This is the main body of the control box in a handheld pipe welder, 20,000 a year; separate end walls, outer faces 102 mm apart, and a front panel needing a 50 mm high opening close it. From the middle of the roof (x right, y back, z up), the roof takes five 8 mm grommets at 13 mm pitch along x and M4 screws at x ±30.5, y ±15; the underside, at z −72, takes the grip's M4 screws at ±17, ±13 and a cord bush, 12 mm and 10.8 over flats, at x −6; the back takes M2.5 screws at x −29 and −13, z −34, and an M4 earth stud at x 28, z −56. Thermostat and coiled tube reach 42.5 mm back from the panel's seat, the dial at x 16.5 needs a mark above it, and the roof carries 7 N·m and the underside 11.4 N·m, both tipping front to back.

Roof, back and floor are one strip of 1.5 mm DC01, stamped and folded in a progressive die. At 45 mm deep it leaves 43.5 mm inside for the thermostat and its tube. The back alone can't carry the load: 11.4 N·m on a section 99.6 mm wide and 1.5 mm thick is 305 MPa, and DC01 yields at 280 MPa or less. The end walls, spot welded inside roof, back and floor, carry it from roof to floor, so those welds are load-bearing.

Lips 11 mm high at the front stiffen roof and floor and leave the 50 mm opening. The piece is 99.6 mm wide, so each end wall stands 1.2 mm proud.

The roof's 7 N·m over screw rows 30 mm apart is 233 N a row, before any prying; the floor's 11.4 N·m over 26 mm is 438 N. Such sheet is too thin for good M4 threads, so the M4 holes in roof and floor are 4.5 mm clear, with nuts welded inside. Two flats in the cord hole stop the bush turning. The dial's mark is a line 4 mm long, pressed 0.2 mm into the upper lip. Powder coat follows welding, with the earth point masked.

CAD program (build123d, mm):

```python
"""Control box. Roof, back and floor, with a lip above and below the cover.

The origin is the centre of the box, 36 mm below the middle of the roof.
"""

from build123d import *

T = 1.5
BEND = 0.5
M2_5 = 2.5
M4_CLEAR = 4.5
BOX_W, BOX_D, BOX_H = 102, 45, 72
MIDDLE = -BOX_H / 2
SEAM = 1.2
LIP = 11
KNOB_X = 16.5
INDEX_Z, INDEX_L, INDEX_W, INDEX_DEPTH = -6.5, 4, 1, 0.2  # the scale is read against this line
EARTH_X, EARTH_Z = 28, -56  # in the back wall
GROMMET_HOLE = 8.2
STRIP_X, STRIP_Z, POLE_PITCH = -21, -34, 8
STRIP_SCREWS = [STRIP_X - POLE_PITCH, STRIP_X + POLE_PITCH]
LEG_X = 13
GROMMETS = [step * LEG_X for step in range(-2, 3)]  # for cut-out, live, capillary, neutral and earth
SCREW_X = 30.5
FOOT_SCREW_Y = 15
FOOT_SCREWS = [(x, y) for x in (-SCREW_X, SCREW_X) for y in (-FOOT_SCREW_Y, FOOT_SCREW_Y)]
HANDLE_SCREWS = [(x, y) for x in (-17, 17) for y in (-13, 13)]
BUSH_HOLE = 12
BUSH_FLATS = 10.8
BUSH_HEAD = 15
BUSH_X = -6
BACKWARD = (-90, 0, 0)


def folded(sheet, *corners, bend=BEND):
    """Section of sheet with square bends; the corners run anticlockwise along its outside."""
    outside = [Vector(corner) for corner in corners]
    inward = [Vector(0, 0, sheet).cross((b - a).normalized()) for a, b in zip(outside, outside[1:])]
    inside = [p + a + b for p, a, b in zip(outside, [Vector(), *inward], [*inward, Vector()])]
    with BuildSketch() as section:
        Polygon(*outside, *inside[::-1], align=None)
        for points, radius in ((inside, bend * sheet), (outside, (1 + bend) * sheet)):
            fillet([section.vertices().sort_by_distance(p)[0] for p in points[1:-1]], radius)
    return section.sketch


d, h = BOX_D / 2, BOX_H / 2
with BuildPart() as box:
    with BuildSketch(Plane.YZ):
        add(folded(T, (-d, LIP - h), (-d, -h), (d, -h), (d, h), (-d, h), (-d, h - LIP)))
    extrude(amount=BOX_W / 2 - SEAM, both=True)
    with Locations((0, 0, h)):
        with GridLocations(LEG_X, 0, len(GROMMETS), 1):
            Hole(GROMMET_HOLE / 2, T)
        with Locations(*FOOT_SCREWS):
            Hole(M4_CLEAR / 2, T)
    with Locations((0, 0, T - h)), Locations(*HANDLE_SCREWS):
        Hole(M4_CLEAR / 2, T)
    with BuildSketch(Plane.XY.offset(-h)), Locations((BUSH_X, 0)):  # two flats keep the cord bush from turning
        Circle(BUSH_HOLE / 2)
        Rectangle(BUSH_FLATS, BUSH_HEAD, mode=Mode.INTERSECT)
    extrude(amount=T, mode=Mode.SUBTRACT)
    with Locations(*[Location((x, d, STRIP_Z - MIDDLE), BACKWARD) for x in STRIP_SCREWS]):
        Hole(M2_5 / 2, T)
    with Locations(Location((EARTH_X, d, EARTH_Z - MIDDLE), BACKWARD)):
        Hole(M4_CLEAR / 2, T)
    with Locations((KNOB_X, -d, INDEX_Z - MIDDLE)):
        Box(INDEX_W, 2 * INDEX_DEPTH, INDEX_L, mode=Mode.SUBTRACT)

result = box.part
```
